The walls of a light cargo box are folded from thin plastic sheet and feel soft beside the front seam and at the rear edges, next to the door. Each of those three places needs a stiffener on the outside.

- Walls: polypropylene, 1.5 mm, flat at all three places.
- Top and bottom trays wrap over the walls; their lips leave 160 mm of wall height free.
- Nothing may stand more than 3 mm off the wall, or it would catch when the box is handled.
- The box is wiped down and gets rained on, so nothing may trap water or work loose.
- 180 a year, and one shape for all three places.

A second layer of the wall's own sheet does it. Where two layers of 1.5 mm act as one, the wall is up to eight times as stiff, since bending stiffness goes with the cube of thickness. The strip stands only 1.5 mm proud.

It is polypropylene because that welds to the walls, while most adhesives hold poorly on it. A hot-air weld along the edges also keeps water out from behind.

The strip is a plain rectangle, 26 mm wide and 158 mm long, which leaves 1 mm to the lip at each end. It has no holes and no handed side, so one piece serves at the front and at both rear edges. It is laser-cut from the same sheet as the walls.

The part in CadQuery (millimetres):

```python
"""Seam strip. Welded on outside, between the trays' lips: one beside the front seam, and one at the rear edge of each side."""

import cadquery as cq

BOX_H = 182
TRAY_LIP = 11
WALL_T = 1.5
SEAM_STRIP_W = 26
DOOR_PLAY = 1
DOOR_H = BOX_H - 2 * (TRAY_LIP + DOOR_PLAY)

result = cq.Workplane("XY").box(SEAM_STRIP_W, DOOR_H, WALL_T, centered=(False, True, False))
```
